Two hollow uprights of a serving robot have to be joined at the top by one piece, which also carries the head. Datum: midway between the uprights, level with their upper ends.

The uprights' inner walls have their inside faces at x = ±224. The flat there is 42 mm wide and the hollow 15 deep, but only 10 along the flat's edges, where two ribs stand on the outer wall, 39.6 apart. Each wall has countersunk holes for M4 screws: two 8 mm below the top, 26 apart, and one 32 below, between them. The screws come from the tray side.

A head plate lies on your part, 124 mm above the datum, and is screwed down at x = ±95. A camera stand on the plate is screwed from below at x = ±10. The plug of the stop button hangs over x = 156 to 168 and reaches down to 119 mm.

Assume a hand pressing down with 100 N anywhere. Quantity: 3,000 a year.

A flat bar bent to a U reaches both hollows in one piece, with no joint at the corners. I use 40 x 6 mm 6061-T6: 40 fits the 42 mm flat, and 6 mm gives the M4 threads enough depth.

The legs reach 50 mm into the uprights and lie against the inner walls, where three tapped holes a side take the screws. The bends have an inside radius of 45 mm, 7.5 times the thickness, because this temper cracks in tight bends.

The top face lies at 124 mm, which would run into the stop button's plug. From x = 116 the bar therefore steps down 10 mm at 15 degrees and leaves about 5 mm under the plug.

As a simple beam of 454 mm, 100 N in the middle gives 11.4 N m. Across a 4.5 mm hole that is 53 MPa. The plate's holes are tapped; the stand's are plain, since its screws pass through from below.

The part in FreeCAD (millimetres):

```python
"""Arch bar. The brief's datum lies at z = 1158 here, and the middle of the uprights' flats at y = -45.5; z runs up along the uprights."""

import math

import FreeCAD as App
import Part
from FreeCAD import Vector

ARCH_MID = -45.5
CORE_IN = 224
BAR_W, BAR_T, BAR_Z, BAR_R, BAR_END = 40, 6, 1276, 45, 1108  # arch bar
BAR_SCREWS = [(ARCH_MID + 13, 1150), (ARCH_MID - 13, 1150), (ARCH_MID, 1126)]
JOG, JOG_X, JOG_ANGLE = 10, 116, 15  # the bar steps down under the stop button
PLATE_SCREW = 95
STAND_SCREW = 10
X = Vector(1, 0, 0)
Z = Vector(0, 0, 1)
SIDES = (1, -1)


def tan(degrees):
    return math.tan(math.radians(degrees))


# each hole's place, way and diameter
BAR_HOLES = [
    *((Vector(s * (CORE_IN + BAR_T), y, z), X * -s, 4) for s in SIDES for y, z in BAR_SCREWS),  # tapped
    *((Vector(s * STAND_SCREW, ARCH_MID, BAR_Z + BAR_T), Z * -1, 4.5) for s in SIDES),
    *((Vector(s * PLATE_SCREW, ARCH_MID, BAR_Z + BAR_T), Z * -1, 4) for s in SIDES),  # tapped
]
BAR_BEND, BAR_SIDE, BAR_TOP = BAR_R + BAR_T / 2, CORE_IN + BAR_T / 2, BAR_Z + BAR_T / 2
BAR_PATH = [(BAR_SIDE, BAR_END), (BAR_SIDE, BAR_TOP - JOG), (JOG_X + JOG / tan(JOG_ANGLE), BAR_TOP - JOG), (JOG_X, BAR_TOP), (-BAR_SIDE, BAR_TOP), (-BAR_SIDE, BAR_END)]  # the corners of its centre line

centre = [Vector(x, ARCH_MID - BAR_W / 2, z) for x, z in BAR_PATH]


def bent_line(d):
    """The edges of the bar's centre line, with its bends, moved outward by d."""
    edges = []
    last = centre[0] + X * d
    for a, b, c in zip(centre, centre[1:], centre[2:]):
        u, v = (a - b).normalize(), (c - b).normalize()
        half = u.getAngle(v) / 2
        reach = BAR_BEND / math.tan(half)
        middle = b + (u + v).normalize() * (BAR_BEND / math.sin(half))
        r = BAR_BEND + (d if u.cross(v).y > 0 else -d)
        start, mid, end = [middle + (p - middle).normalize() * r for p in (b + u * reach, b, b + v * reach)]
        edges.append(Part.LineSegment(last, start).toShape())
        edges.append(Part.Arc(start, mid, end).toShape())
        last = end
    edges.append(Part.LineSegment(last, centre[-1] - X * d).toShape())
    return edges


outer, inner = bent_line(BAR_T / 2), bent_line(-BAR_T / 2)
right, left = [Part.LineSegment(p - X * (BAR_T / 2), p + X * (BAR_T / 2)).toShape() for p in (centre[0], centre[-1])]
profile = Part.Wire([*outer, left, *reversed(inner), right])
bar = Part.Face(profile).extrude(Vector(0, BAR_W, 0))
bar = bar.cut([Part.makeCylinder(d / 2, BAR_T + 2, at - way, way) for at, way, d in BAR_HOLES])

result = bar
Part.show(result)
```
